A router hangs on a steel post at the end of a robot. This piece joins the post to the robot's tool plate.

Datum: the plate's face, on the post's axis, outward positive.
- Plate: 128 mm across; a 43.95 mm spigot, 4 mm high; M8 threads at radius 56, at 30, 150, 210 and 330°; an 8 mm dowel at radius 40, at 270°, standing 11 mm proud.
- Post: steel tube, 54 mm outside and 44 inside, starting at +10 mm.
- At the post's far end, four M8 screws at radius 40, at 45° and every 90°, are put in and driven from the plate's side before the post is mounted.
- The cutter pushes sideways with up to 300 N at +228 mm, as far as 190 mm from the post's axis.
- The router must return to its place after removal. Dry, dusty air.
- 300 a year.

The post is steel tube and is welded on, so its flange is weldable S235, turned from bar. Welding pulls it out of true; the joint face therefore carries 1 mm of stock, and face, pilot and holes are finished afterwards.

A socket of 54.3 mm, 4 mm deep, centres the tube for welding. From the other side a 44 H7 pilot, 5 mm deep, takes the plate's spigot, and an 8 H7 hole the dowel. Together they bring the router back to its place.

The flange is as wide as the plate, 128 mm, and 14 mm thick. The cutter's 300 × 0.228 = 68 N m puts about 705 N on a screw in the worst direction, little for an M8. The push also twists the joint with 300 × 0.19 = 57 N m. Tightened to 15 kN each, the four screws hold 4 × 15,000 × 0.1 × 0.056 = 336 N m by friction.

Four 14 mm holes at radius 40 let the far screws' 13 mm heads and their key through. They leave 6 mm to the tube's socket, where the weld runs.

CAD program (build123d, mm):

```python
"""Post flange. z is the distance from the robot's wrist centre, outward; the plate's face, the brief's datum, is at z = 194."""

import math
from functools import cache
from typing import NamedTuple
from build123d import *

WAYS = {"+X": (1, 0, 0), "-X": (-1, 0, 0), "+Y": (0, 1, 0), "-Y": (0, -1, 0), "+Z": (0, 0, 1), "-Z": (0, 0, -1)}
PITCH = {3: 0.5, 4: 0.7, 5: 0.8, 6: 1, 8: 1.25, 10: 1.5, 12: 1.75, 20: 2.5}
CLEARANCE = {3: 3.4, 4: 4.5, 5: 5.5, 6: 6.6, 8: 9, 10: 11, 12: 13.5, 20: 22}
HEAD = {3: 5.5, 4: 7, 5: 8.5, 6: 10, 8: 13, 10: 16, 12: 18, 20: 30}
COUNTERBORE = {4: 8, 5: 10, 6: 11, 8: 15, 10: 18, 12: 20, 20: 40}
CENTRE = ((0, 0),)
LEAD_IN = 0.5


def sign(way):
    return 1 if way[0] == "+" else -1


def back(way):
    return ("-" if way[0] == "+" else "+") + way[1]


def spot(way, level=0, a=0, b=0):
    """The plane that looks along way, at level on that axis and (a, b) on the other two."""
    origin = [a, b]
    origin.insert("XYZ".index(way[1]), level)
    return Plane(origin, x_dir=(0, 1, 0) if way[1] == "X" else (1, 0, 0), z_dir=WAYS[way])


def polar(radius, angle, at=(0, 0)):
    return at[0] + radius * math.cos(math.radians(angle)), at[1] + radius * math.sin(math.radians(angle))


def circle_of(count, d, start=0, at=(0, 0)):
    return tuple(polar(d / 2, start + k * 360 / count, at) for k in range(count))


def half_section(profile):
    """The face of a profile of (diameter, height) in the XZ plane."""
    points = [(d / 2, 0, z) for d, z in profile]
    return Face(Wire.make_polygon([p for p, q in zip(points, points[1:] + points[:1]) if p != q]))


def revolved(profile):
    return Solid.revolve(half_section(profile), 360, Axis.Z)


def outline(points):
    """The face of a polygon of (x, y), or (x, y, corner radius), that runs anticlockwise."""
    ends, arcs = [], []
    for before, here, after in zip([points[-1], *points], points, [*points[1:], points[0]]):
        p = Vector(here[:2])
        u, v = (Vector(before[:2]) - p).normalized(), (Vector(after[:2]) - p).normalized()
        radius, half = (*here, 0)[2], math.radians(u.get_angle(v)) / 2
        ends.append((p + u * (radius / math.tan(half)), p + v * (radius / math.tan(half))))
        if radius:
            arcs.append(Edge.make_three_point_arc(ends[-1][0], p + (u + v).normalized() * (radius / math.sin(half) - radius), ends[-1][1]))
    face = Face(Wire.combine(arcs + [Edge.make_line(a[1], b[0]) for a, b in zip(ends, ends[1:] + ends[:1]) if (a[1] - b[0]).length > 1e-6])[0])
    return face if face.normal_at().Z > 0 else -face


def oblong(a0, a1, b0, b1, radius=0):
    return outline([(a0, b0, radius), (a1, b0, radius), (a1, b1, radius), (a0, b1, radius)])


def laid_on(face, way, level):
    """A face drawn in (a, b), as the plane that looks along way sees it, and that plane."""
    plane = spot(way, level)
    if sum(plane.y_dir) < 0:
        face = face.rotate(Axis.X, 180)
    return face if face.normal_at().Z > 0 else -face, plane


def prism(face, way, level, depth):
    face, plane = laid_on(face, way, level)
    return plane * Solid.extrude(face, (0, 0, depth))


class Bore(NamedTuple):
    """Round holes whose mouths look along way. cored: the hole that is there before; fit: to H7; sunk: a countersink's diameter."""
    name: str
    way: str
    mouth: float
    d: float
    depth: float
    points: tuple = CENTRE
    cored: float = 0
    fit: bool = False
    through: bool = False
    lead_in: bool = True
    past_reamer: float = 1
    sunk: float = 0

    @property
    def rim(self):
        return self.sunk or self.d + 2 * LEAD_IN * (self.fit and self.lead_in)

    @property
    def drill(self):
        return round(self.d, 1) - 0.25 * self.fit

    def cutters(self):
        top = [(0, 0), (self.rim, 0), (self.d, (self.d - self.rim) / 2)]
        floor = [(self.d, -self.depth), (0, -self.depth)]
        if self.fit and self.d <= 25 and not self.through:
            drilled = self.depth + self.past_reamer
            floor[1:] = [(self.drill, -self.depth), (self.drill, -drilled), (0, -drilled - 0.3 * self.drill)]
        return [spot(self.way, self.mouth, *p) * revolved(top + floor) for p in self.points]


class Thread(NamedTuple):
    """Tapped holes. drilled: the depth of the core hole, if it runs on as a passage."""
    name: str
    way: str
    mouth: float
    d: float
    depth: float
    points: tuple = CENTRE
    through: bool = False
    fine: float = 0
    drilled: float = 0

    @property
    def pitch(self):
        return self.fine or PITCH[self.d]

    @property
    def core_depth(self):
        return self.drilled or self.depth + (0 if self.through else 3 * self.pitch)

    def cutters(self):
        core = self.d - self.pitch
        floor = [(0, -self.depth)] if self.through else [(core, -self.depth), (core, -self.core_depth), (0, -self.core_depth - 0.3 * core)]
        return [spot(self.way, self.mouth, *p) * revolved([(0, 0), (self.d, 0), (self.d, -self.depth), *floor]) for p in self.points]

    def listed(self):
        return [thread(spot(self.way, self.mouth, *p), self.d, self.pitch, 0, -self.depth) for p in self.points]


class Facing(NamedTuple):
    """A face milled down to level: a circle of that size, or a rectangle (a0, a1, b0, b1). spigot: a round that is left standing."""
    name: str
    way: str
    level: float
    stock: float
    size: object
    at: tuple = (0, 0)
    cored: float = 0
    spigot: float = 0

    def cutters(self):
        if isinstance(self.size, tuple):
            return [prism(oblong(*self.size, 25), self.way, self.level, self.stock)]
        return [spot(self.way, self.level, *self.at) * revolved([(self.spigot, 0), (self.size, 0), (self.size, self.stock), (self.spigot, self.stock)])]


class Screws(NamedTuple):
    """ISO 4762 screws whose heads look along way and bear at seat; the tapped piece begins at face."""
    name: str
    d: int
    length: int
    way: str
    seat: float
    face: float
    points: tuple = CENTRE

    @property
    def grip(self):
        return abs(self.seat - self.face)

    def holes(self, from_behind=False):
        way, mouth = (back(self.way), self.face) if from_behind else (self.way, self.seat)
        return Bore(self.name + " holes", way, mouth, CLEARANCE[self.d], self.grip, self.points, through=True)

    def sinks(self, depth):
        return Bore(self.name + " seats", self.way, self.seat + sign(self.way) * depth, COUNTERBORE[self.d], depth, self.points)

    def threads(self, through=0):
        return Thread(self.name + " threads", self.way, self.face, self.d, through or math.ceil(self.length - self.grip + 2 * PITCH[self.d]), self.points, bool(through))

    def copies(self, *frames):
        return [frame * spot(self.way, self.seat, *p).location * make_screw(self.d, self.length) for frame in frames for p in self.points]


class Turned(NamedTuple):
    """A piece turned about z: its outside and its bore as (diameter, z), both with z rising."""
    outside: tuple
    bore: tuple = ()

    def profile(self):
        """The closed half section, with a lead-in on each square outer corner."""
        points = [*self.outside, *(self.bore or ((0, self.outside[0][1]), (0, self.outside[-1][1])))[::-1]]
        broken = []
        for before, here, after in zip([points[-1], *points], points, [*points[1:], points[0]]):
            p = Vector(here[0] / 2, here[1])
            u, v = Vector(before[0] / 2, before[1]) - p, Vector(after[0] / 2, after[1]) - p
            if here[0] and abs(u.dot(v)) < 1e-9 and u.cross(v).Z < 0 and min(u.length, v.length) > 2.2 * LEAD_IN:
                broken += [(2 * q.X, q.Y) for q in (p + u.normalized() * LEAD_IN, p + v.normalized() * LEAD_IN)]
            else:
                broken.append(here)
        return broken


def steps(start, *runs):
    """(diameter, z) points from a first z and a (diameter, last z) for each step."""
    return tuple(p for (d, end), begin in zip(runs, (start, *(z for _, z in runs))) for p in ((d, begin), (d, end)))


def thread(plane, d, pitch, start, end, male=False):
    return {"male": male, "d": d, "pitch": pitch, "from": list(plane.origin + plane.z_dir * start), "to": list(plane.origin + plane.z_dir * end)}


FLANGE_FACE = 175
TOOL_DOWEL = Bore("Dowel hole", "+Z", FLANGE_FACE, 8, 15, ((0, -40),), fit=True, through=True)
TOOL_FACE, POST_TUBE, POST_ENDS = 194, (54, 44), (204, 374)
POST_FLANGE_SCREWS = Screws("Post flange screw", 8, 30, "+Z", 208, TOOL_FACE, tuple(polar(56, a) for a in (30, 150, 210, 330)))
CLAMP_BLOCK = (-40, 40, -45, 85, 382, 470)
POST_SCREWS = Screws("Post screw", 8, 22, "-Z", 370, CLAMP_BLOCK[4], circle_of(4, 80, 45))
WELD_STOCK = 1  # the post's ends are faced, bored and drilled after welding
POST_FLANGE = Turned(steps(TOOL_FACE - WELD_STOCK, (128, POST_FLANGE_SCREWS.seat)),
                     steps(TOOL_FACE - WELD_STOCK, (POST_TUBE[1] - 2 * WELD_STOCK, POST_ENDS[0]), (POST_TUBE[0] + 0.3, POST_FLANGE_SCREWS.seat)))
POST_FLANGE_CUTS = (
    Facing("Joint face", "-Z", TOOL_FACE, WELD_STOCK, 140, cored=40),
    Bore("Pilot", "-Z", TOOL_FACE, POST_TUBE[1], 5, cored=40, fit=True),
    POST_FLANGE_SCREWS.holes(from_behind=True),
    Bore("Driver holes", "-Z", TOOL_FACE, 14, POST_FLANGE_SCREWS.grip, POST_SCREWS.points, through=True),
    TOOL_DOWEL._replace(way="-Z", mouth=TOOL_FACE, depth=POST_FLANGE_SCREWS.grip),
)


def turn(profile, axis="Z", at=(0, 0), mode=Mode.ADD):
    plane = spot("+" + axis, 0, *at)
    revolve(plane * half_section(profile), Axis(plane.origin, plane.z_dir), mode=mode)


def rod(profile, axis="Z", at=(0, 0), mode=Mode.ADD):
    turn([(0, profile[0][1]), *profile, (0, profile[-1][1])], axis, at, mode)


def machine(*cuts):
    for cut in cuts:
        add(cut.cutters(), mode=Mode.SUBTRACT)


def hex_socket(d, top, depth):
    extrude(Pos(0, 0, top) * outline(list(circle_of(6, d))), -depth, mode=Mode.SUBTRACT)


@cache
def make_screw(d, length):
    with BuildPart() as part:
        rod([(d - 1.2, -length), (d, 0.6 - length), (d, 0), (HEAD[d], 0), (HEAD[d], 0.9 * d), (HEAD[d] - 0.18 * d, d)])
        hex_socket(0.92 * d, d, 0.55 * d)
    return part.part


blank = POST_FLANGE
cuts = POST_FLANGE_CUTS

with BuildPart() as part:
    turn(blank.profile())
    machine(*cuts)

result = part.part
```
